- Joins a robot's lower arm to its forearm.
- Datum: elbow axis, at the arm's centre plane. The forearm's axis runs forward, 70 mm higher.
- Elbow drive's flange: seat 36.5 to the drive side, 60 pilot, twelve M3 on a 68 circle.
- Forearm drive, 80 across, enters from the front: seat 34 ahead, 62 pilot, twelve M3 on a 74 circle. Its 38 square motor runs 96 back.
- Forearm's neck, 96 across, turns from 123.5 ahead.
- Cables enter on the elbow axis opposite the drive, through a 78 mouth, then wind round the forearm's axis ahead of its drive.
- Drum room: 50.5 to the drive side, 59 to the other. The elbow drive's screw heads, 80 across, reach in to 46.
- Also carried: the arm's two slide shoes, in a groove in the mouth, 84 across, from 49 to 53; the forearm's M6 stop screw, from the top, 117.5 ahead; a cable saddle and an earth screw under the lid; the lid, on four M3; a dress clamp under the front, on two M5, 41 apart.
- Two 10 mm stop pins at radius 56: 9° below the front horizontal, 33° above the rear. Each is hit with 8 kN, 4 mm off its seat.
- Drive torque 70 N m peak. 300 yearly.

Two round seats at right angles, a motor room and a cable chamber make a hollow shape that would be mostly chips if milled. I sand-cast it in A356, heat-treated to T6, on three cores, parted on the centre plane with 1° of draft, and machine the seats in four set-ups. Two cores shape the inside. The third, outside, fills the space between the front stop's lug and the parting plane, where the lug would lock the pattern in the sand.

Walls are about 5 mm. The forearm's drive bolts to an inner bulkhead 10 mm thick, which gives its M3 screws long threads. The elbow drive's flange clamps against 8 mm. A round opening in the front lets the forearm's drive in, and an opening in the top, under a lid, gives hands access to plugs and cables.

The stop pins need depth more than wall. The front pin sits in a lug with a nub behind it, 23 mm through. At 180 MPa that seat bears 180 × 10 × 23 / (4 + 6 × 4 / 23) = 8.2 kN, barely above the load. The rear pin has a solid boss and 23.5 mm.

The model, in CadQuery:

```python
"""Elbow. The origin is the brief's datum; -y is forward, -x the drive side and z up. J3 is the elbow axis, and J4 the forearm's."""

import math
import cadquery as cq

PX = (1, 0, 0)
NX = (-1, 0, 0)
PY = (0, 1, 0)
NY = (0, -1, 0)
PZ = (0, 0, 1)
ORIGIN = (0, 0, 0)
ELBOW_OFFSET = 70
DRAFT = 1  # on the castings
STOCK = 2  # left on cast faces that are machined
SEAT_GRIP = 0.02
LEAD_IN = 0.5  # chamfer on bores, spigots and shaft ends
PITCH = {3: 0.5, 4: 0.7, 5: 0.8, 6: 1, 8: 1, 19: 1}
DRILL_POINT = 140
MARK_W, MARK_LENGTH, MARK_DEPTH = 1.6, 8, 2  # a pair of notches across each joint lines up at its zero
HAT_17_OD, HAT_17_RING_CIRCLE, HAT_17_RING_SCREWS, HAT_17_OUT_D, HAT_17_LENGTH = 80, 74, 12, 60, 27
HOLDING_POCKET = (6.2, 3.5)
RIBBON_CLAMP = (30, 3.8)
J3_FLANGE_D, J3_FLANGE_SPIGOT, J3_FLANGE_CIRCLE, J3_FLANGE_SCREWS = 76, 4.5, 68, 12
LIP_TO = 58
STOP_D = 10
STOP_SEAT_D = 22
J3_STOP_SUNK = 23.5
J3_FACE = -68
J3_STOP_R = 56
J3_STOP_ANGLES = (189, 33)
SHOE_GROOVE_X = 49
SHOE_GROOVE_W = 4
SHOE_GROOVE_DEPTH = 3
SCALLOP_INSET = 4.5
ELBOW_DRUM_D, ELBOW_FROM, ELBOW_TO, ELBOW_LIP_D, ELBOW_MOUTH_D = 99, -49.5, 56, 84, 78
ELBOW_HALF, ELBOW_TOP, ELBOW_FRONT, ELBOW_CHIN, ELBOW_EDGE_R, ELBOW_WALL = 49, 123, -122.5, 18, 6, 5
ELBOW_BROW, ELBOW_PAD_W = -118, 26  # the body's front, from which a round boss and its datum pad stand out
ELBOW_TAIL, ELBOW_TAIL_Z = 72, 40
ELBOW_RECESS_D, ELBOW_RECESS_TO, BULKHEAD_Y, BULKHEAD_T, BULKHEAD_BORE = 83, -44.5, -34, 10, 62
ELBOW_SEAT = J3_FACE + HAT_17_LENGTH + J3_FLANGE_SPIGOT
LUG_W, LUG_Z, LUG_R, LUG_EDGE_R, LUG_NUB = 18.5, (-22, 8), 71, 2.5, (18, 4.5)
CHIN_RELIEF_X, CHIN_RELIEF_Z, CHIN_RELIEF_Y, CHIN_RELIEF_D = 20.5, 15, -80, 12
LID, LID_Y, LID_SCREW_X, LID_OPENING = (88, 162), -23, 29, (66, 128)
LID_KEY_WAY, LID_KEY_WAY_Y = (40, 30), -81  # lets a key reach the screws that hold the whole forearm
SHELF, SHELF_Z, SHELF_EARTH_X = (64, 24), 115, -27.5  # the top of the bulkhead carries a saddle and an earth screw
J3_MARK_ANGLE, J4_MARK_ANGLE = -45, 22.5
NECK_D = 96
J4_STOP_Y = -117.5
J4_STOP_SCREW = (6, 20)


def plane(at, way):
    """The plane through a point that faces one of the six ways; on upright planes its y is up."""
    return cq.Plane(at, {PX: PY, NX: NY, PY: NX}.get(way, PX), way)


def polar(r, angle):
    return r * math.cos(math.radians(angle)), r * math.sin(math.radians(angle))


def ring(circle, count, half_step=False):
    """The points of a bolt circle."""
    return [polar(circle / 2, 360 / count * (k + half_step / 2)) for k in range(count)]


def corners(w, h):
    return [(i * w / 2, j * h / 2) for i in (-1, 1) for j in (-1, 1)]


def up(z):
    return 0, 0, z


def rounded(w, h, r):
    return cq.Sketch().rect(w, h).vertices().fillet(r).reset()


def polygon(points):
    """A face through (x, y) or (x, y, corner radius) points."""
    outline = cq.Wire.makePolygon([cq.Vector(p[0], p[1], 0) for p in points], close=True)
    sketch = cq.Sketch().face(outline)
    for x, y, r in (p for p in points if len(p) > 2):
        sketch = sketch.reset().vertices(cq.selectors.NearestToPointSelector((x, y, 0))).fillet(r)
    return sketch.reset()


def turn(section, at=ORIGIN, way=PZ):
    """Revolves a section (r, z) about the axis through a point."""
    on = plane(at, way)
    return (
        cq.Workplane(cq.Plane(on.origin, on.xDir, on.yDir * -1))
        .polyline(section)
        .close()
        .revolve(360, (0, 0, 0), (0, 1, 0))
    )


def skim(at, way):
    """All that stands beyond a plane, to be faced off."""
    return cq.Workplane(plane(at, way)).rect(900, 900).extrude(60)


def bore(at, way, d, depth, lead=LEAD_IN, over=0):
    r = d / 2
    mouth = [(r, -lead), (r + lead, 0), (r + lead, 0.01)] if lead else [(r, over)]
    return turn([(0, -depth), (r, -depth), *mouth, (0, mouth[-1][1])], at, way)


def drilled(at, way, points, d, depth, drill, deep, through=False, seat=None, over=0):
    """Holes at points of a plane; drill and deep are the diameter and full depth of the drilled hole."""
    r, top = d / 2, over + 0.01
    if through:
        tip = [(0, -depth - 1), (r, -depth - 1)]
    else:
        tip = [(0, -deep - drill / 2 / math.tan(math.radians(DRILL_POINT / 2))), (drill / 2, -deep)]
    step = [(drill / 2, -depth), (r, -depth)] if drill < d and not through else []
    mouth = [(r, -seat[1]), (seat[0] / 2, -seat[1]), (seat[0] / 2, top)] if seat else [(r, top)]
    tool = turn([*tip, *step, *mouth, (0, top)]).val()
    return cq.Workplane(plane(at, way)).pushPoints(points).eachpoint(lambda loc: tool.moved(loc), True)


def tapped(at, way, points, screw, depth, through=False, seat=None, over=0):
    pitch = PITCH[screw]
    return drilled(at, way, points, screw, depth, screw - pitch, depth + 2.5 * pitch, through, seat, over)


def reamed(at, way, points, d, depth, through=False):
    return drilled(at, way, points, d, depth, round(d - 0.2, 1), depth + 1, through)


def zero_mark(axis_at, way, r, angle):
    """A radial notch in a face, across its edge at that radius."""
    return (
        cq.Workplane(plane(axis_at, way))
        .center(*polar(r, angle))
        .slot2D(MARK_LENGTH, MARK_W, angle)
        .extrude(-MARK_DEPTH)
    )


def holding_points():
    """Two places between a hat reducer's ring screws. They are not opposite, so the drive goes in one way only."""
    step = 360 / HAT_17_RING_SCREWS
    return [polar(HAT_17_RING_CIRCLE / 2, angle) for angle in (0, 180 - step)]


def clamp_screws(clamp):
    return [(s * (clamp[0] / 2 + 5), 0) for s in (-1, 1)]


FRONT_STOP, REAR_STOP = (polar(J3_STOP_R, angle) for angle in J3_STOP_ANGLES)
CHAMBER_FRONT, SHELF_Y = ELBOW_BROW + ELBOW_WALL, BULKHEAD_Y + BULKHEAD_T / 2


def lug_outline():
    """Seen from the drive side, so forward is positive."""
    return polygon([(30, LUG_Z[0] - 4), (LUG_R - 4, LUG_Z[0] + 4, 6), (LUG_R + 1, LUG_Z[1] + 6, 3), (30, LUG_Z[1] + 6)])


def elbow_blank():
    """Drum and body, parted on x = 0."""
    front, top = ELBOW_FRONT - STOCK, ELBOW_TOP + STOCK
    side = [(-30, -0.5), (30, -30), (ELBOW_TAIL, ELBOW_TAIL_Z - 14, 36), (ELBOW_TAIL, top, 12), (ELBOW_BROW, top, 8), (ELBOW_BROW, ELBOW_CHIN - 0.5, 8)]
    body = (
        cq.Workplane("YZ")
        .placeSketch(polygon(side))
        .extrude(ELBOW_HALF, taper=DRAFT)
        .mirror("YZ", union=True)
        .faces("|X")
        .edges()
        .filter(lambda e: e.Center().z > 0 or e.Center().y > 35)
        .fillet(ELBOW_EDGE_R)
    )

    # the round boss toward the neck, and the datum pad on it
    r, half, root = NECK_D / 2, ELBOW_PAD_W / 2, ELBOW_BROW + ELBOW_EDGE_R + 3
    boss = turn([(0, front - 2), (r, front - 2), (r, ELBOW_FRONT + 1), (r + 0.7, ELBOW_BROW), (r + 0.7, root), (0, root)], up(ELBOW_OFFSET), PY)
    pad = (
        cq.Workplane("XZ", origin=(0, root, 0))
        .polyline([(-half - 18, ELBOW_TOP - 18), (half + 18, ELBOW_TOP - 18), (half - 3, ELBOW_TOP + 3), (3 - half, ELBOW_TOP + 3)])
        .close()
        .extrude(root - front + 2)
    )
    drafted = (
        cq.Workplane("YZ", origin=(0, front + 20, top / 2))
        .rect(40, top)
        .extrude(ELBOW_HALF + 1, taper=DRAFT)
        .mirror("YZ", union=True)
    )
    boss = boss.union(pad).intersect(drafted)

    drive_side = cq.Workplane(plane(ORIGIN, NX)).circle(ELBOW_DRUM_D / 2).extrude(2 * STOCK - ELBOW_FROM, taper=DRAFT)
    far_side = cq.Workplane(plane(ORIGIN, PX)).circle(ELBOW_DRUM_D / 2).extrude(LIP_TO + STOCK, taper=DRAFT)

    # the front stop's lug, and the nub in which its pin ends
    lug = (
        cq.Workplane(plane((ELBOW_FROM + LUG_W, 0, 0), NX))
        .placeSketch(lug_outline())
        .extrude(LUG_W + 2 * STOCK, taper=DRAFT)
        .faces(">X")
        .edges()
        .fillet(LUG_EDGE_R)
    )
    nub = cq.Workplane(plane((ELBOW_FROM + LUG_W, *FRONT_STOP), PX)).circle(LUG_NUB[0] / 2).extrude(LUG_NUB[1], taper=5)

    rear_seat = cq.Workplane(plane((0, *REAR_STOP), NX)).circle(STOP_SEAT_D / 2).extrude(2 * STOCK - ELBOW_FROM, taper=DRAFT)
    return body.union(boss).union(drive_side).union(far_side).union(lug.union(nub)).union(rear_seat)


def elbow_room():
    """The motor room, the drum and the chamber where the cables wind round the forearm's axis."""
    wall, front = ELBOW_WALL + 0.5, CHAMBER_FRONT
    side = [(-30, wall), (26, -25), (ELBOW_TAIL - wall, ELBOW_TAIL_Z - 12, 30), (ELBOW_TAIL - wall, ELBOW_TOP - ELBOW_WALL, 7), (front, ELBOW_TOP - ELBOW_WALL, 4), (front, ELBOW_CHIN + 3, 4)]
    seat, inside, mouth = ELBOW_SEAT + STOCK, ELBOW_DRUM_D / 2 - wall, ELBOW_MOUTH_D / 2 - STOCK
    half = ELBOW_HALF - ELBOW_WALL
    room = (
        cq.Workplane(plane((-half, 0, 0), PX))
        .placeSketch(polygon(side))
        .extrude(2 * half)
        .faces("|X")
        .edges()
        .filter(lambda e: e.Center().z > 10)
        .fillet(3)
    )
    room = room.union(turn([(0, seat), (inside, seat), (inside, SHOE_GROOVE_X - 3), (0, SHOE_GROOVE_X - 3)], way=PX))

    # walls that stay
    flange_wall = cq.Workplane(plane((seat, 0, 0), NX)).circle(inside + 2).extrude(20)
    stop_wall = cq.Workplane(plane((ELBOW_FROM, *REAR_STOP), PX)).circle(STOP_SEAT_D / 2 + 1).extrude(J3_STOP_SUNK + 5.5)
    bulkhead = cq.Workplane(plane((0, BULKHEAD_Y - STOCK, ELBOW_OFFSET + 10), PY)).rect(110, 110).extrude(BULKHEAD_T + STOCK)
    chin = (
        cq.Workplane(plane((0, CHIN_RELIEF_Y + 14, CHIN_RELIEF_Z), NY))
        .pushPoints([(-CHIN_RELIEF_X, 0), (CHIN_RELIEF_X, 0)])
        .circle(CHIN_RELIEF_D / 2 + 4)
        .extrude(50)
    )
    room = room.cut(flange_wall).cut(stop_wall).cut(bulkhead).cut(chin)

    # openings
    cored, recess = HAT_17_OUT_D / 2 - STOCK, ELBOW_RECESS_D / 2 - STOCK
    drum = turn(
        [(0, ELBOW_FROM - 24), (recess - 2, ELBOW_FROM - 24), (recess, ELBOW_FROM - 2 * STOCK), (recess, ELBOW_RECESS_TO - STOCK), (cored, ELBOW_RECESS_TO - STOCK), (cored, seat), (mouth + 3, seat),
         (mouth + 3, ELBOW_TO - 12), (mouth, ELBOW_TO - 9), (mouth, LIP_TO + STOCK), (mouth - 2, LIP_TO + 24), (0, LIP_TO + 24)],
        way=PX,
    )
    pilot = cq.Workplane(plane((0, BULKHEAD_Y + 15, ELBOW_OFFSET), NY)).circle(BULKHEAD_BORE / 2 - STOCK).extrude(25)
    way_in = cq.Workplane(plane((0, front + 5, ELBOW_OFFSET), NY)).circle((HAT_17_OD - 3) / 2).extrude(45)
    lid_z = ELBOW_TOP - ELBOW_WALL - 1
    opening = cq.Workplane("XY", origin=(0, LID_Y, lid_z)).placeSketch(rounded(*LID_OPENING, 10)).extrude(30)
    key_way = cq.Workplane("XY", origin=(0, LID_KEY_WAY_Y, lid_z)).placeSketch(rounded(*LID_KEY_WAY, 8)).extrude(30)
    return room.union(drum).union(pilot).union(way_in).union(opening.union(key_way))


ELBOW_WORK = [
    # room for the reducer screws
    bore((ELBOW_FROM, 0, 0), NX, ELBOW_RECESS_D, ELBOW_RECESS_TO - ELBOW_FROM),
    # J3 output pilot
    bore((ELBOW_RECESS_TO, 0, 0), NX, HAT_17_OUT_D, ELBOW_SEAT - ELBOW_RECESS_TO),
    # output flange screws
    tapped((ELBOW_RECESS_TO, 0, 0), NX, ring(J3_FLANGE_CIRCLE, J3_FLANGE_SCREWS), 3, ELBOW_SEAT - ELBOW_RECESS_TO, True),
    # front stop pin
    reamed((ELBOW_FROM, *FRONT_STOP), NX, [(0, 0)], STOP_D - SEAT_GRIP, LUG_W + LUG_NUB[1], True),
    # rear stop pin
    reamed((ELBOW_FROM, *REAR_STOP), NX, [(0, 0)], STOP_D - SEAT_GRIP, J3_STOP_SUNK),
    zero_mark((ELBOW_FROM, 0, 0), NX, ELBOW_DRUM_D / 2 - 1, 180 - J3_MARK_ANGLE),
    # output flange seat
    bore((ELBOW_SEAT + STOCK, 0, 0), PX, J3_FLANGE_D + 1, STOCK, lead=0, over=0.5),
    # dust lip
    cq.Workplane(plane((LIP_TO, 0, 0), PX)).circle(ELBOW_LIP_D / 2 + 12).circle(ELBOW_LIP_D / 2).extrude(ELBOW_TO - LIP_TO),
    # mouth
    bore((LIP_TO, 0, 0), PX, ELBOW_MOUTH_D, LIP_TO - ELBOW_TO + 12),
    # groove for the slide shoes
    bore((SHOE_GROOVE_X, 0, 0), NX, ELBOW_MOUTH_D + 2 * SHOE_GROOVE_DEPTH, SHOE_GROOVE_W, lead=0),
    # way in for the J4 drive
    bore((0, ELBOW_FRONT, ELBOW_OFFSET), NY, HAT_17_OD + 1.6, CHAMBER_FRONT - ELBOW_FRONT + 1),
    zero_mark((0, ELBOW_FRONT, ELBOW_OFFSET), NY, NECK_D / 2, J4_MARK_ANGLE),
    # J4 flange seat
    bore((0, BULKHEAD_Y - STOCK, ELBOW_OFFSET), NY, HAT_17_OD + 1, STOCK, lead=0, over=0.5),
    # J4 flange pilot
    bore((0, BULKHEAD_Y, ELBOW_OFFSET), NY, BULKHEAD_BORE, BULKHEAD_T + 0.5),
    # J4 reducer screws
    tapped((0, BULKHEAD_Y, ELBOW_OFFSET), NY, ring(HAT_17_RING_CIRCLE, HAT_17_RING_SCREWS, True), 3, BULKHEAD_T, True),
    # pockets for the holding screws
    drilled((0, BULKHEAD_Y, ELBOW_OFFSET), NY, holding_points(), *HOLDING_POCKET, *HOLDING_POCKET),
    # shelf
    cq.Workplane(plane((0, SHELF_Y, SHELF_Z), PZ)).placeSketch(rounded(*SHELF, 4.5)).extrude(STOCK + 1),
    # saddle screws
    tapped((0, SHELF_Y, SHELF_Z), PZ, clamp_screws(RIBBON_CLAMP), 3, 6),
    # earth screw
    tapped((SHELF_EARTH_X, SHELF_Y, SHELF_Z), PZ, [(0, 0)], 4, 6),
    # J4 stop screw
    tapped((0, J4_STOP_Y, ELBOW_TOP), PZ, [(0, 0)], J4_STOP_SCREW[0], ELBOW_TOP - ELBOW_OFFSET - HAT_17_OD / 2, True),
    # dress clamp screws
    tapped((0, CHIN_RELIEF_Y, CHIN_RELIEF_Z), NY, [(-CHIN_RELIEF_X, 0), (CHIN_RELIEF_X, 0)], 5, 8, seat=(CHIN_RELIEF_D, 0), over=CHIN_RELIEF_Y - ELBOW_FRONT),
    # cover screws
    tapped((0, LID_Y, ELBOW_TOP), PZ, corners(2 * LID_SCREW_X, LID[1] - 2 * SCALLOP_INSET), 3, ELBOW_WALL, True),
]

elbow = elbow_blank().cut(elbow_room())
for at, way in (((ELBOW_FROM, 0, 0), NX), ((LIP_TO, 0, 0), PX), ((0, ELBOW_FRONT, 0), NY), (up(ELBOW_TOP), PZ)):
    elbow = elbow.cut(skim(at, way))
for tool in ELBOW_WORK:
    elbow = elbow.cut(tool)

result = elbow
```
